The inner side of a robot's motor wheel is closed by a cover that turns with it and carries one of its two bearings. From the fixed leg arm's outer face, the bearing, 32 mm outside and 7 mm wide, starts at 6.5 mm, with a 30 × 4 mm shaft seal on its arm side. The wheel shell ends at 11 mm, with a 114.3 mm bore and six M3 threads on a 120 mm circle. A magnetic ring, 72 mm outside and 1.5 mm thick, must face a fixed sensor that starts at 15.6 mm. The bearing brings up to 630 N radially and 300 N along the axis. The wheel drives through water. Annual quantity: 480.

Bearing, seal, shell and magnetic ring must all run true to one another, so the cover is turned from 6061, with all its seats on one axis.

The bearing is pressed into a bore 7 mm deep. A 1 mm lip of 28 mm bore separates it from the seal and holds it when the wheel is pulled away from the arm. The other way a press fit alone is not sure to carry the 300 N. An N7 bore and a bearing of normal tolerance meet with anything from 33 µm of press to 3 µm of play, and every 10 °C of warming takes off nearly 4 µm more, as aluminium grows faster than steel. The bearing is therefore also set in retaining compound, which 300 N load with less than 0.5 MPa. The bore and the outside of the bearing's outer ring are wiped free of grease first, with no solvent let into the bearing, and the compound cures before the cover goes onto the axle. The joint is still to be tested, cold and at the wheel's working heat.

A 114.24 mm spigot centres the cover in the shell. Its groove has a floor 1.6 mm below the shell's bore, which squeezes a 2 mm O-ring by a fifth and keeps water out. The flange is 128 mm across and 4 mm thick, with six 3.4 mm holes.

The magnetic ring lies in a 1 mm recess whose floor is at 13.5 mm. Its face then stands at 15 mm, 0.6 mm from the sensor.

Toward the arm the outer face starts at 1.5 mm and slopes back to 7 mm at the flange. This leaves thick metal round the bearing and room for the screw heads outside.

CAD program (FreeCAD, mm):

```python
"""Wheel cover."""

import math
import FreeCAD as App
import Part
from FreeCAD import Vector

CLEAR = {3: 3.4, 4: 4.5, 5: 5.5, 6: 6.6, 8: 9, 10: 11}
RIM_R, SHELL_BORE, COVER_PCR = 63, 57, 60
BEARING_PRESS = 0.009  # N7 for the outer rings, which turn; on the radius


def polar(radius, degrees):
    return radius * math.cos(math.radians(degrees)), radius * math.sin(math.radians(degrees))


def outline(corners):
    """A face in the XZ plane through corners (u, v). A negative third figure chamfers the corner."""
    path = []
    for k, (u, v, *more) in enumerate(corners):
        here = Vector(u, 0, v)
        if more:
            for n in (corners[k - 1], corners[(k + 1) % len(corners)]):
                path.append(here - (Vector(n[0], 0, n[1]) - here).normalize() * more[0])
        else:
            path.append(here)
    return Part.Face(Part.makePolygon(path + path[:1]))


def turn(profile):
    """Revolves a half section of (radius, z) about z."""
    return outline(profile).revolve(Vector(0, 0, 0), Vector(0, 0, 1), 360)


def holes(shape, d, places, depth):
    """Holes that go in from each place, against its z."""
    return shape.cut([Part.makeCylinder(d / 2, depth, place - Vector(0, 0, depth)) for place in places])


def circle_of(radius, count, z=0):
    """Places on a bolt circle."""
    return [Vector(*polar(radius, 360 * k / count), z) for k in range(count)]


RIM_AT = 11
WHEEL_COVER = [
    (15, 1.5, -0.4), (33, 1.5), (54, RIM_AT - 4), (RIM_R + 1, RIM_AT - 4, -0.5), (RIM_R + 1, RIM_AT), (SHELL_BORE + 0.12, RIM_AT), (SHELL_BORE + 0.12, 13), (55.55, 13), (55.55, 15.5), (SHELL_BORE + 0.12, 15.5),
    (SHELL_BORE + 0.12, 17.5, -0.6), (53, 17.5), (53, 14.5), (36.05, 14.5), (36.05, 13.5), (16 - BEARING_PRESS, 13.5, -0.4), (16 - BEARING_PRESS, 6.5), (14, 6.5), (14, 5.5), (15, 5.5),
]

cover = turn(WHEEL_COVER)  # the bearing is pressed into its bore with retaining compound
cover = holes(cover, CLEAR[3], circle_of(COVER_PCR, 6, RIM_AT), 4)

result = cover
Part.show(result)
```
